This rotating piece joins a drone's reduction gear to its propeller, at up to 6,000 rpm, 7 mN·m and 0.55 N of lift. Heights count from the top of the bronze bush that it runs on. A steel shaft rises 6.9 mm from there. It narrows from 1.97 mm over the first 0.3 mm, and is then knurled to 1.7 mm, with a groove 1.45 mm in diameter between 3.4 and 4.2 mm. The nylon pinion has 9 teeth of module 0.3, shifted by +0.4, and stands 9.5 mm off the axis from 0.7 to 4.1 mm. A ratio of 6 is wanted. The housing leaves a radius of 8.8 mm round the teeth, and a 6.5 mm hole above, from 9.5 to 11.6 mm. The propeller's hub begins at 17.1 mm, with a 3.78 mm hole that has flats 3.08 mm apart and is 2.8 mm deep. A 1.4 x 5 mm screw holds it from above. One screw under the gear, 5.25 mm off the axis with a 2.7 mm head, must stay reachable. The volume is 400,000 a year.

I mould wheel and stem in one, so there is no joint between the teeth and the propeller's seat. Acetal holds its size in damp air and runs well on nylon.

The wheel has 54 teeth, 2 mm wide and 16.7 mm over the tips, inside the housing's 17.6 mm. A tooth is 0.75 mm high and 0.53 mm thick at the root, so a tooth force of 0.86 N, all at the tip of one tooth, gives only about 7 MPa there. The web is 1 mm thick, with four 3 mm holes: one lets the screw and its driver through, and four keep the wheel balanced.

The stem tapers from 5.7 to 5.4 mm and clears the 6.5 mm hole. Its spigot has flats 3 mm apart, which take the torque, so the screw only has to hold the propeller down.

The bore is 1.61 mm, which gives 0.09 mm of interference on the knurl. The acetal closes again in the shaft's groove, and so resists the lift as well.

The part in CadQuery (millimetres):

```python
"""Main gear. The wheel, moulded in one with the stem that carries the propeller.

The top of the bush, from which the brief counts heights, is at z = 30.5 here.
"""

import math
import cadquery as cq

WALL = 1.0
DRAFT = 0.6
HUB_FOOT_Z = 47.6
HUB_RECESS_Z = 51.3
STEM_D = 5.5
SPIGOT_D = 3.7
SPIGOT_FLATS = 3
SPIGOT_Z = 50.4
MODULE = 0.3
GEAR_TEETH = 54
DEDENDUM = 1.4
GEAR_FORM = (-0.3, 1.1, -0.08)
GEAR_Z = 31.9
GEAR_WIDTH = 2
GEAR_RIM_D = 13.6
GEAR_HOLE_D = 3
BUSH_BORE = 2
BUSH_D = 5
TOWER_Z = (19.5, 30.5)
SHAFT_D = BUSH_BORE - 0.03
SHAFT_L = 18.5
WASHER = (2.2, 5, 0.3)
END_PLAY = 0.3
SHAFT_Z = TOWER_Z[0] - END_PLAY - WASHER[2]
KNURL_D = 1.7
KNURL_GRIP = 0.09
SHAFT_STEP = 0.3
FOOT_SCREWS = (-17.6, 5.25)
HUB_SCREW = (1.4, 5)
PILOT, HUB_PILOT_Z = {1.7: 1.35, 1.4: 1.1}, HUB_RECESS_Z - HUB_SCREW[1] - 0.8


def tan(degrees):
    return math.tan(math.radians(degrees))


def polar(r, degrees):
    return r * math.cos(math.radians(degrees)), r * math.sin(math.radians(degrees))


def pin(d, z0, z1, draft=0.0):
    """A round feature of diameter d at z0, which narrows by the draft toward z1."""
    end = d / 2 - abs(z1 - z0) * tan(draft)
    return (
        cq.Workplane("XZ")
        .polyline([(0, z0), (d / 2, z0), (end, z1), (0, z1)])
        .close()
        .revolve(360, (0, 0), (0, 1))
    )


def around(middle, size):
    return middle - size / 2, middle + size / 2


def teeth(count, shift, addendum, thicker):
    """An involute wheel's outline, 20 degrees, with a tooth on +x."""
    pitch = MODULE * count / 2
    base, tip, root = pitch * math.cos(math.radians(20)), pitch + MODULE * (addendum + shift), pitch - MODULE * (DEDENDUM - shift)

    def involute(r):
        a = math.acos(min(base / r, 1))
        return math.tan(a) - a

    def point(r, side, k):
        half = (MODULE * (math.pi / 2 + 2 * shift * tan(20)) + thicker) / (2 * pitch) + involute(pitch) - involute(r)
        return polar(r, 360 * k / count + side * math.degrees(half))

    middle = (base + tip) / 2
    outline = cq.Workplane("XY", origin=(0, 0, GEAR_Z)).moveTo(*point(root, -1, 0))
    for k in range(count):
        if k:
            outline = outline.lineTo(*point(root, -1, k))
        outline = (
            outline.lineTo(*point(base, -1, k))
            .threePointArc(point(middle, -1, k), point(tip, -1, k))
            .lineTo(*point(tip, 1, k))
            .threePointArc(point(middle, 1, k), point(base, 1, k))
            .lineTo(*point(root, 1, k))
        )
    return outline.close()


web = around(GEAR_Z + GEAR_WIDTH / 2, WALL)

# a driver reaches the screw under the gear through one of these
driver_holes = (
    cq.Workplane("XY", origin=(0, 0, web[0]))
    .polarArray(FOOT_SCREWS[1], 0, 360, 4)
    .circle(GEAR_HOLE_D / 2)
    .extrude(WALL)
)

# the flats keep the propeller's torque off its screw
spigot = (
    cq.Workplane("XY", origin=(0, 0, HUB_FOOT_Z))
    .circle(SPIGOT_D / 2)
    .extrude(SPIGOT_Z - HUB_FOOT_Z)
    .intersect(
        cq.Workplane("XY", origin=(0, 0, HUB_FOOT_Z))
        .rect(SPIGOT_FLATS, 2 * SPIGOT_D)
        .extrude(SPIGOT_Z - HUB_FOOT_Z)
    )
    .faces(">Z")
    .edges()
    .chamfer(0.3)
)

gear = (
    teeth(GEAR_TEETH, *GEAR_FORM)
    .extrude(GEAR_WIDTH)
    .cut(pin(GEAR_RIM_D, web[0], GEAR_Z, -3))
    .cut(pin(GEAR_RIM_D, web[1], GEAR_Z + GEAR_WIDTH, -3))
    .cut(driver_holes)
    .union(pin(BUSH_D - 0.6, TOWER_Z[1], web[0], -3))
    .union(pin(STEM_D - 0.1, HUB_FOOT_Z, web[1], -DRAFT))
    .union(spigot)
    .cut(pin(KNURL_D - KNURL_GRIP, TOWER_Z[1], SHAFT_Z + SHAFT_L))
    .cut(pin(KNURL_D - KNURL_GRIP, SHAFT_Z + SHAFT_L, HUB_PILOT_Z, 2))
    .cut(pin(SHAFT_D + 0.1, TOWER_Z[1], TOWER_Z[1] + 2 * SHAFT_STEP, 22))
    .cut(pin(PILOT[HUB_SCREW[0]], HUB_PILOT_Z, SPIGOT_Z))
)

result = gear
```
